- Job: the seat of a shower chair, for bare skin. Datum: just over the seat's middle, 386 mm above the floor at the lowest setting; x across, y to the rear.
- Two 25 mm leg-frame tubes cross below at (0, -18), each 39 degrees from x, their tops 15 mm under the datum; at the crossing one dips under the other.
- Two 22 mm backrest tubes lie at x = ±111 from y = -70 to -14, tops 16.5 mm under the datum, then slope down to the rear.
- M6 screws come up through the tubes at (±111, 72), (±104, -102) and (±111, -46), reaching up to 13.4 mm past the tubes' tops.
- Load: 1470 N sitting. Leaning back pulls about 250 N down on each rear screw and presses each backrest tube's nose up as hard.
- The user needs a hold at each side, and a park for a tapered hose nut of 20 to 23 mm on a 13 mm hose.
- Hot, soapy water; no puddles.
- At least 430 x 250 mm. 60,000 a year.

The seat has to be smooth, stiff and rustproof, so it is a hollow HDPE shell, extrusion blow moulded with 3 mm walls.

It measures 488 x 300 mm and is up to 34 mm thick. The top curves up at both sides, which brings water to twelve 10.5 mm drains and makes room above the screws. Four 4 mm weep holes empty the inside.

The tubes lie in grooves with flanks at 15 degrees, which release from the mould. Six 9 mm holes take rivet nuts. At the four frame screws the nut flanges are sunk, so the frames bear on the groove floors and not only on the nuts.

Two long pockets below fuse the skins together and stiffen the panel. A 136 x 34 mm slot at each side gives a handhold. At two opposite corners a notch, narrowing downward by 1 mm in 10, wedges the hose nut; its mouth lets the hose in from the side.

The part in build123d (millimetres):

```python
"""Seat."""

from functools import cache
from math import cos, pi, radians, tan
from build123d import *

WALL, OVER_PIN = 3, 0.98  # the skin, and its share as drawn round the drains
DRAFT, EDGE_R, MOUTH_R, PANEL_DEPTH, PANEL_R = 1, 8, 6, 2, 2.2
GROOVE_FLOOR, GROOVE_DEPTH, GROOVE_FLANK, ROOT_R, RIDGE_R = 20, 21, 15, 4, 4  # the grooves in which the tubes lie
STUB_D, PARTING = 10, 12  # the blow pin's stub, which stays open as a vent, and the parting line's height above the underside
SEAT_Y = 18
SEAT_T = 34
SEAT_TOP_R = 780
SEAT_UNDER_R = 630
SEAT_W, SEAT_D, SEAT_BOWS, SEAT_CORNER = 490, 300, (10, 0, 23), 13  # bows: rear, sides, front
SEAT_PANEL_W, SEAT_PANEL_D, SEAT_PANEL_BOWS, PANEL_CORNER = 346, 262, (6, 0, 16), 14
GRIP_AT, GRIP_W, GRIP_L, GRIP_CORNER = (204, -9), 34, 136, 12
SEAT_FLOOR, GROOVE_STOP_Y = 15, 10  # the grooves' floor under the top face, and where the lengthwise ones end behind
NOTCH_AT, NOTCH_D, NOTCH_MOUTH, NOTCH_CORNER = (215, 96), 18.5, 13, 11  # the outline, from which the cone is sunk
CONE_DS, CONE_Z, CONE_H = (20, 23), 2, 30  # the cone nut of a G1/2 shower hose wedges in the notch
DRAIN_D, DRAIN_R, FUSE_R = 10.5, 2, 1.4  # the mouth is rounded; inside, the two skins fuse round each drain with a blend
DRAINS = [(0, 55), (44, 0), (44, 92), (80, 37)]  # one quarter of the pattern
WEEP_D, WEEPS = 4, [(0, 120), (0, -120), (54, -18), (-54, -18)]  # drilled in the lower skin, they drain each bay between the grooves
POCKET_X, POCKET_Z, POCKET_W, POCKET_L, POCKET_DRAFT = 153, -21, 30, 130, 12  # stiffening pockets that fuse the two skins
FRAME_ANGLE = 39
FRONT_SCREW_R = 134  # nearer than the rear screw, so that a frame fits one way round
BACK_X = 111
BACK_SCREW_Y = -28
NUT_D = 9
FLANGE_T = 1.5
BULGE_T = 1.5
RECESS_D, RECESS_DRAFT = 14, 10  # takes a nut's flange, so that the tube lies on the groove's floor
REAR_SCREW_R = BACK_X / cos(radians(FRAME_ANGLE))
THREAD_START = FLANGE_T + WALL + BULGE_T
BASE = (Align.CENTER, Align.CENTER, Align.MIN)
SIDES = (BACK_X, -BACK_X)
HEADINGS = (FRAME_ANGLE, 180 - FRAME_ANGLE)  # upper and lower frame, each from its front leg to its rear leg
FRONT_SCREWS = [(Rot(Z=a) * Pos(-FRONT_SCREW_R, 0)).position for a in HEADINGS]
REAR_SCREWS = [(Rot(Z=a) * Pos(REAR_SCREW_R, 0)).position for a in HEADINGS]
NOSE_SCREWS = [Vector(x, BACK_SCREW_Y) for x in SIDES]
SUNK_NUTS = [p - (0, SEAT_Y, SEAT_FLOOR) for p in REAR_SCREWS + FRONT_SCREWS]
SEAT_NUTS = SUNK_NUTS + [p - (0, SEAT_Y, SEAT_FLOOR + FLANGE_T) for p in NOSE_SCREWS]


def dish(radius, drop, inset=0):
    """What lies above a face curved about y, drop under the origin; inset moves the face down."""
    return Solid.make_cylinder(radius + inset, 600, Plane((0, -300, radius - drop), x_dir=(0, 0, 1), z_dir=(0, 1, 0)))


def bowed(width, height, top, side, bottom):
    """A rectangle whose edges bulge by these amounts, with sharp corners."""
    x, y0, y1 = width / 2 - side, bottom - height / 2, height / 2 - top
    corners = [(x, y1), (-x, y1), (-x, y0), (x, y0), (x, y1)]
    middles = [(0, height / 2), (-width / 2, 0), (0, -height / 2), (width / 2, 0)]
    return Face(Wire([Edge.make_three_point_arc(a, m, b) if bulge else Edge.make_line(a, b)
                      for a, m, b, bulge in zip(corners, middles, corners[1:], (top, side, bottom, side))]))


def grown(face, amount):
    return Face(face.outer_wire().offset_2d(amount)) if amount else face


def rims(part, radii):
    """The edges of the curved faces of these radii."""
    return ShapeList(e for f in part.faces().filter_by(GeomType.CYLINDER) if any(abs((f.radius or 0) - r) < 0.01 for r in radii) for e in f.edges())


def rims_within(part, radii, areas, margin):
    """Those rims that lie over one of these areas."""
    areas = [grown(area, margin) for area in areas]
    return [e for e in rims(part, radii) if any(area.is_inside((e.center().X, e.center().Y)) for area in areas)]


def curved_plate(outline, openings, panel, top_r, under_r, thick, inset):
    """A drafted, curved plate with round edges, through openings and a sunk panel; with inset, the room inside it."""
    high = 2.3 * thick
    skins = (top_r + inset, under_r - inset)
    with BuildPart() as plate:
        extrude(Pos(Z=-thick - 1) * grown(outline, -inset), high, dir=(0, 0, 1), taper=DRAFT)
        add(dish(top_r, 0, inset), mode=Mode.SUBTRACT)
        add(dish(under_r, thick, -inset), mode=Mode.INTERSECT)
        fillet(rims(plate, skins), EDGE_R - inset)
        for opening in openings:
            extrude(Pos(Z=high - thick - 1) * grown(opening, inset + 0.5), high, dir=(0, 0, -1), taper=DRAFT, mode=Mode.SUBTRACT)
        fillet(rims_within(plate, skins, openings, inset + 2), MOUTH_R - inset)
        with BuildPart(mode=Mode.SUBTRACT) as recess:
            extrude(Pos(Z=-thick) * grown(panel, inset), high, dir=(0, 0, 1))
            add(dish(top_r, 0, PANEL_DEPTH + inset), mode=Mode.INTERSECT)
            fillet(rims(recess, [top_r + PANEL_DEPTH + inset]), PANEL_R + inset)
        if not inset:
            fillet(rims_within(plate, [top_r], [panel], 1), WALL)
    return plate.part


def grooves(runs, inset):
    """Seats for tubes, each from one point to another, with their floor at z = 0 and open downward."""
    wider = inset / cos(radians(GROOVE_FLANK))
    width = GROOVE_FLOOR + 2 * (GROOVE_DEPTH * tan(radians(GROOVE_FLANK)) + wider)
    with BuildPart() as cut:
        with BuildSketch(Plane.XY.offset(-GROOVE_DEPTH)) as plan:
            slots = [SlotCenterPoint((Vector(a) + b) / 2, b, width) for a, b in runs]
            if crossings := [v for v in plan.vertices() if all(v.distance_to(end) > 0.01 for slot in slots for end in slot.vertices())]:
                fillet(crossings, RIDGE_R - wider)
        extrude(amount=GROOVE_DEPTH + inset, taper=GROOVE_FLANK)
        fillet(cut.edges().group_by(Axis.Z)[-1], ROOT_R + inset)
    return cut.part


def recess(inset):
    """The room for a nut's flange over a groove's floor at z = 0; with inset, the skin round it."""
    r, high = RECESS_D / 2 + inset * tan(radians(45 - RECESS_DRAFT / 2)), WALL + FLANGE_T + inset
    with BuildPart() as room:
        with Locations((0, 0, -WALL)):
            Cone(r + high * tan(radians(RECESS_DRAFT)), r, high, align=BASE)
        if inset:
            fillet(room.edges().sort_by(Axis.Z)[-1], inset + FLANGE_T)
    return room.part


def stub(y, thick, inset):
    """The blow pin's stub, flush with the edge at y; with inset, its bore, which flares into the shell."""
    with BuildPart() as neck:
        with BuildSketch():
            Rectangle(EDGE_R, STUB_D / 2, align=(Align.MAX, Align.MIN))
            if inset:
                with Locations((0, STUB_D / 2)):
                    RectangleRounded(2 * inset + 0.6, 2 * inset, inset - 0.1, mode=Mode.SUBTRACT)
        revolve(axis=Axis.X)
    return Pos(0, y, PARTING - thick) * Rot(Z=90 if y > 0 else -90) * neck.part


@cache
def seat_body(inset=0):
    with BuildSketch() as outline:
        add(bowed(SEAT_W, SEAT_D, *SEAT_BOWS))
        fillet(outline.vertices(), SEAT_CORNER)
        with PolarLocations(0, 2), Locations(NOTCH_AT):
            Circle(NOTCH_D / 2, mode=Mode.SUBTRACT)
            Rectangle(SEAT_W / 4, NOTCH_MOUTH, align=(Align.MIN, Align.CENTER), mode=Mode.SUBTRACT)
        fillet([v for v in outline.vertices() if abs(abs(v.Y) - NOTCH_AT[1]) < NOTCH_MOUTH and abs(v.X) > NOTCH_AT[0]], NOTCH_CORNER)
    with BuildSketch() as grips:
        with PolarLocations(0, 2), Locations(GRIP_AT):
            RectangleRounded(GRIP_W, GRIP_L, GRIP_CORNER)
    with BuildSketch() as panel:
        add(bowed(SEAT_PANEL_W, SEAT_PANEL_D, *SEAT_PANEL_BOWS))
        fillet(panel.vertices(), PANEL_CORNER)
    with BuildSketch() as pockets:
        with GridLocations(2 * POCKET_X, 0, 2, 1):
            SlotOverall(POCKET_L, POCKET_W, rotation=90)
    drain_r = DRAIN_D / 2 + inset * OVER_PIN
    diagonals = [[Vector(r, 0).rotate(Axis.Z, a) - (0, SEAT_Y) for r in (-SEAT_D, SEAT_D)] for a in HEADINGS]
    network = grooves(diagonals + [((x, -SEAT_D), (x, GROOVE_STOP_Y)) for x in SIDES], inset)
    with BuildPart() as seat:
        add(curved_plate(outline.face(), grips.faces(), panel.face(), SEAT_TOP_R, SEAT_UNDER_R, SEAT_T, inset))
        with PolarLocations(0, 2), Locations((*NOTCH_AT, CONE_Z)):
            Cone(*[d / 2 + inset for d in CONE_DS], CONE_H, align=BASE, mode=Mode.SUBTRACT)
        for face in pockets.faces():
            pocket = Solid.extrude_taper(Pos(Z=POCKET_Z) * grown(face, inset), (0, 0, 42), POCKET_DRAFT)
            add(pocket if inset else pocket - dish(SEAT_TOP_R, 0, PANEL_DEPTH + 1.6 * WALL), mode=Mode.SUBTRACT)
        fillet(rims_within(seat, [SEAT_UNDER_R - inset], pockets.faces(), inset), MOUTH_R - inset)
        add(Pos(Z=-SEAT_FLOOR) * network, mode=Mode.SUBTRACT)
        add([Pos(at) * recess(inset) for at in SUNK_NUTS], mode=Mode.SUBTRACT)
        if inset:
            fillet(rims_within(seat, [SEAT_TOP_R + PANEL_DEPTH + inset], pockets.faces(), 0), FUSE_R)
        with Locations(*sorted({(i * x, j * y, -SEAT_T - 1) for x, y in DRAINS for i in (1, -1) for j in (1, -1)})):
            Cone(drain_r + 0.6, drain_r - 0.3, 50, align=BASE, mode=Mode.SUBTRACT)
        if inset:
            fillet(seat.edges(Select.NEW), FUSE_R)
        else:
            fillet(rims(seat, [SEAT_TOP_R + PANEL_DEPTH]).filter_by(lambda e: abs(e.length - pi * DRAIN_D) < 3), DRAIN_R)
        add(stub(SEAT_D / 2, SEAT_T, inset))
    return seat.part


with BuildPart() as seat:
    add(seat_body())
    add(seat_body(WALL), mode=Mode.SUBTRACT)
    with Locations(*[(x, y, -SEAT_T) for x, y in WEEPS]):
        Cylinder(WEEP_D / 2, 6 * WALL, mode=Mode.SUBTRACT)
    with Locations(*SEAT_NUTS):
        Cylinder(NUT_D / 2, THREAD_START, align=BASE, mode=Mode.SUBTRACT)

result = seat.part
```
